The tail plate closes the rear of a sealed tracked vehicle and carries its battery hatch, rear camera, stop button and two towing eyes. With heights above ground and widths from the middle, it fits between side-plate rebates 402 mm apart, on a floor at 101.7 and under a deck at 435 whose sealing cord runs 62 mm in from the tail's outer face; above 366 the hull's outline leans in at 30° from upright, and below 107 at 45°. Two batteries, together ±151 wide and 127 to 302 high, slide out behind a 360 x 210 hatch centred at 215, a camera with a 67 mm bezel looks out level at 400, and a 22 mm stop button with 13 mm of thread for its gasket and 6 mm nut sits at 345, 90 to the vehicle's left, in a row with an M16 x 1.5 tow socket 150 to the left, an M16 x 1.5 module socket 70 to the right and an M12 x 1.5 pressure vent 120 to the right; the radio's M6 knob screws into the right end face, 25 mm in from the outer face and 368 high; either eye, at ±156 and 406, may take 1960 N, in rain and under hose jets, on 40 vehicles a year.

The plate has to be stiff round a large opening and hold threads on every side, so it is milled from thick 6061-T6. It is 34 mm thick. At deck height the leaning facet has already run back 39.8 mm, past that thickness, so a ledge 66 deep gives the deck's screws and sealing cord a seat.

The opening is 310 x 180, which leaves 4 mm beside the batteries, 2 below and 3 above. The 46 mm left on each side holds the hatch's pins and threaded inserts.

A 66 mm round boss grows out of the facet to give the camera an upright face. Behind the stop button a pocket thins the plate to 4 mm: with a 0.8 mm squeezed gasket and the nut that uses 10.8 of the 13 mm of thread. The eyes get M10 threads 19 deep, square to the facet. Five M5 threads in each end face take the side plates' screws.

The model, in CadQuery:

```python
"""Tail. It is drawn like the nose, the vehicle's front plate: the outer face lies on y = 0 and looks to -y, so FORE points out of the hull.
In the vehicle it is turned half round, and x points to the vehicle's right."""

import math
import cadquery as cq

SIDES = (-1, 1)
PITCH = {3: 0.5, 4: 0.7, 5: 0.8, 6: 1, 8: 1.25, 10: 1.5, 12: 1.75, 16: 1.5}
PIN_D = 8
BUTTON_HOLE = 22.5
FLOOR_T = 12.7
DEBURR = 0.5  # chamfer on the cut edges of large pieces, where a hand meets them
HULL_Y = 465
DECK_T = 15
BELLY_Z, CHIN_Z, CREASE_Z, DECK_Z = 89, 107, 366, 450
LEAN = 30  # of the nose's and tail's facets
RIM_Z = DECK_Z - DECK_T
FLOOR_Z = BELLY_Z + FLOOR_T
REBATE_X = 201
POCKET_R = 10
END_T, LEDGE_T, LEDGE_Z = 34, 66, 370  # nose and tail: plate, and the ledge under the deck
END_SCREWS = [(43, 413), (15, 352), (15, 280), (15, 200), (15, 122)]  # behind the face, height
DECK_SCREW_Y = 413
DECK_SCREW_PITCH = 84
END_SCREW_XS = (-165, -100, -34, 34, 100, 165)
FLOOR_SCREW_X, FLOOR_SCREW_Y = 191, 439
FLOOR_SCREWS = [(s * FLOOR_SCREW_X, k * DECK_SCREW_PITCH) for s in SIDES for k in range(-5, 6)] + [(x, s * FLOOR_SCREW_Y) for s in SIDES for x in (-135, -45, 45, 135)]
EYE_X = 156
EYE_Z = 406
CAMERA_ZS = (400, 332)
APERTURE = 40
BEZEL_CIRCLE = 56
CAMERA_BOSS_D = 66
CAMERA_BLEND = 4.76
CAMERA_FLATS = (18, 16)
HATCH_Z = 215
OPENING_W = 310
OPENING_H = 180
HATCH_KNOBS, HATCH_PINS = [(s * 170, t * 55) for s in SIDES for t in SIDES], [(s * 170, 0) for s in SIDES]
HATCH_PIN_SUNK = 12
INSERT_L = 12
PANEL_Z, PANEL_T, STOP_X, SOCKET_X, VENT_X, TOW_X = 345, 4, -90, 70, 120, -150  # fittings over the hatch, on the tail
RADIO_Y = 284
RADIO_Z = 382
RADIO_KNOB = (156, -14)


def drilled(body, places, d, depth):
    """Holes at the places of a workplane that looks out of the work."""
    return body.cut(places.circle(d / 2).extrude(-depth))


def tapped(body, places, d, depth):
    """A blind thread, with the tap drill's run-out under it."""
    body = drilled(body, places, d - PITCH[d], depth + 2 * PITCH[d])
    return drilled(body, places, d, depth)


def on_facet(z):
    """A workplane on the leaning facet of the nose or tail, whose upright face lies on y = 0."""
    lean = math.radians(LEAN)
    return cq.Workplane(cq.Plane((0, (z - CREASE_Z) * math.tan(lean), z), (1, 0, 0), (0, -math.cos(lean), math.sin(lean))))


def on_side(s):
    """A workplane on the left or right end; its x is s * y."""
    return cq.Workplane(cq.Plane((s * REBATE_X, 0, 0), (0, s, 0), (s, 0, 0)))


def end_plate():
    """What nose and tail share."""
    chin = CHIN_Z - FLOOR_Z
    camera_z = CAMERA_ZS[0]
    section = [(chin, FLOOR_Z), (END_T, FLOOR_Z), (END_T, LEDGE_Z), (LEDGE_T, LEDGE_Z), (LEDGE_T, RIM_Z), (0, RIM_Z), (0, CHIN_Z)]
    boss = cq.Workplane("XZ", origin=(0, LEDGE_T, camera_z)).circle(CAMERA_BOSS_D / 2).extrude(2 * LEDGE_T)
    plate = (
        on_facet(camera_z)
        .rect(3 * REBATE_X, 2 * DECK_Z)
        .extrude(-DECK_Z)  # all that lies behind the facet
        .union(boss)
        .edges("%ELLIPSE")
        .fillet(CAMERA_BLEND)
        .intersect(cq.Workplane("YZ").polyline(section).close().extrude(REBATE_X, both=True))
    )
    plate = (
        plate.faces("<X or >X")
        .edges()
        .filter(lambda e: e.Center().y < END_T - 1 and e.Center().z > CHIN_Z)  # beside the upright face and the facet
        .chamfer(DEBURR)
    )

    # the way through the hull for the camera's body, and its bezel's screws
    flats = (
        cq.Workplane("XZ", origin=((CAMERA_FLATS[1] - CAMERA_FLATS[0]) / 2, 0, camera_z))
        .rect(sum(CAMERA_FLATS), 2 * APERTURE)
        .extrude(-LEDGE_T)
    )
    aperture = (
        cq.Workplane("XZ", origin=(0, 0, camera_z))
        .circle(APERTURE / 2)
        .extrude(-LEDGE_T)
        .intersect(flats)
        .edges("|Y")
        .fillet(POCKET_R)
    )
    plate = plate.cut(aperture)
    plate = tapped(plate, cq.Workplane("XZ", origin=(0, 0, camera_z)).polarArray(BEZEL_CIRCLE / 2, 0, 360, 6), 3, 7)

    plate = tapped(plate, on_facet(EYE_Z).pushPoints([(s * EYE_X, 0) for s in SIDES]), 10, 19)
    for s in SIDES:
        plate = tapped(plate, on_side(s).pushPoints([(s * y, z) for y, z in END_SCREWS]), 5, 12)
    rim = cq.Workplane("XY", origin=(0, 0, RIM_Z))
    plate = tapped(plate, rim.pushPoints([(x, HULL_Y - DECK_SCREW_Y) for x in END_SCREW_XS]), 5, 12)
    underside = cq.Workplane(cq.Plane((0, 0, FLOOR_Z), (1, 0, 0), (0, 0, -1)))  # its y is -y
    return tapped(plate, underside.pushPoints([(x, y - HULL_Y) for x, y in FLOOR_SCREWS if y == FLOOR_SCREW_Y]), 5, 10)


opening = cq.Workplane("XZ", origin=(0, 0, HATCH_Z)).rect(OPENING_W, OPENING_H).extrude(-END_T).edges("|Y").fillet(8)
stop_pocket = (
    cq.Workplane("XZ", origin=(STOP_X, PANEL_T, PANEL_Z - 1))
    .rect(70, 36)
    .extrude(-(END_T - PANEL_T))
    .edges("|Y")
    .fillet(POCKET_R)
)
tail = end_plate().cut(opening).cut(stop_pocket)

hatch = cq.Workplane("XZ", origin=(0, 0, HATCH_Z))
tail = tapped(tail, hatch.pushPoints(HATCH_KNOBS), 10, INSERT_L + 3)
tail = drilled(tail, hatch.pushPoints(HATCH_PINS), PIN_D, HATCH_PIN_SUNK + 2)
tail = tapped(tail, on_side(1).pushPoints([(HULL_Y - RADIO_Y - RADIO_KNOB[0], RADIO_Z + RADIO_KNOB[1])]), 6, 12)

panel = cq.Workplane("XZ", origin=(0, 0, PANEL_Z))
tail = drilled(tail, panel.pushPoints([(STOP_X, 0)]), BUTTON_HOLE, PANEL_T)
tail = drilled(tail, panel.pushPoints([(SOCKET_X, 0), (TOW_X, 0)]), 16, END_T)  # M16 x 1.5
tail = drilled(tail, panel.pushPoints([(VENT_X, 0)]), 12, END_T)  # M12 x 1.5

result = tail
```
